- Inner frame of a folding solar panel; thin metal skins are bonded on both sides, and cells on one of them.
- Panel: 358 mm along the wing, 800 mm along the chord. Datum: its centre.
- Four hold-down rings, 28 mm outside, pass through at (±108, ±250). At launch a cord pulls each column of stacked rings together with 1.5 kN.
- Hinges on both long edges, at (±179, ±308). Each has a tongue 44 wide and 12 thick, which reaches 16 mm into the panel and is bonded to both skins.
- Folded panels lie 20 mm apart, centre to centre.
- The air inside must get out during the climb to orbit.
- 72 a year; mass counts.

Honeycomb would need inserts at every ring and hinge. Here one laser-cut plate of aluminium 6061-T6 has them built in. It is 12 mm thick, as the hinge tongues are, so the skins run flat over both, and the 20 mm stacking pitch leaves room for cells.

Most of the plate is cut away. What stays is a 12 mm rim, three 12 mm ribs across at y = −250, 0 and 250, and pads where loads enter. Two of the ribs run through the ring positions, and each 28.3 mm ring hole has 12 mm of metal round it. Behind each hinge notch a pad leaves about 12 mm. The result weighs about 1.4 kg; the solid plate would weigh 9.3 kg.

The ribs make four closed bays once the skins are on. Each gets a 4 mm hole, drilled through the rim from one long edge, so trapped air can't lift the skins.

The part in FreeCAD (millimetres):

```python
"""Panel core. The origin is the middle of its lower face, 6 below the panel's centre; the cells lie on the upper side."""

import math
import FreeCAD as App
import Part
from FreeCAD import Vector

SIDES = (1, -1)  # the two signs of x and of y
SEAT = 0.3
CHORD = 800
FOLD_PITCH = 374
FOLD_GAP = 16
PANEL_W = FOLD_PITCH - FOLD_GAP
CORE_T = 12
CORE_RIM = 12
RING_PITCH = (216, 500)
RING_SEAT = 28
FOLD_HINGE_Y = 308
FOLD_HINGE_W = 44
TANG = 16
YOKE_BAR = 24


def corners(dx, dy, x=0, y=0):
    return [(x + i * dx / 2, y + j * dy / 2) for i in SIDES for j in SIDES]


def discs(d, points):
    return [Part.makeCylinder(d / 2, CORE_T, Vector(x, y, 0)) for x, y in points]


def block(dx, dy, x=0, y=0):
    return Part.makeBox(dx, dy, CORE_T, Vector(x - dx / 2, y - dy / 2, 0))


CORE_VENT = 4  # a hole from each closed bay to the edge lets its air out on the way up
PANEL_VENTS = [Vector(-PANEL_W / 2, s * y, CORE_T / 2) for s in SIDES for y in (RING_PITCH[1] / 4, CHORD / 2 - 3 * CORE_RIM)]


def panel_outline(inset=0):
    return block(PANEL_W - 2 * inset, CHORD - 2 * inset)


hinges = corners(PANEL_W, 2 * FOLD_HINGE_Y)

core = panel_outline().cut(panel_outline(CORE_RIM))
ribs = [block(PANEL_W, CORE_RIM, 0, i * RING_PITCH[1] / 2) for i in (-1, 0, 1)]
bosses = discs(RING_SEAT + 2 * CORE_RIM, corners(*RING_PITCH))
yokes = [
    block(YOKE_BAR + 4, FOLD_HINGE_W + 2 * CORE_RIM, x - math.copysign(YOKE_BAR / 2 + 2, x), y)
    for x, y in hinges
]
core = core.multiFuse(ribs + bosses + yokes).removeSplitter()

pockets = [block(2 * TANG + SEAT, FOLD_HINGE_W + SEAT, x, y) for x, y in hinges]
seats = discs(RING_SEAT + SEAT, corners(*RING_PITCH))
vents = [Part.makeCylinder(CORE_VENT / 2, CORE_RIM + 1, point, Vector(1, 0, 0)) for point in PANEL_VENTS]
core = core.cut(pockets + seats + vents).removeSplitter()

result = core
Part.show(result)
```
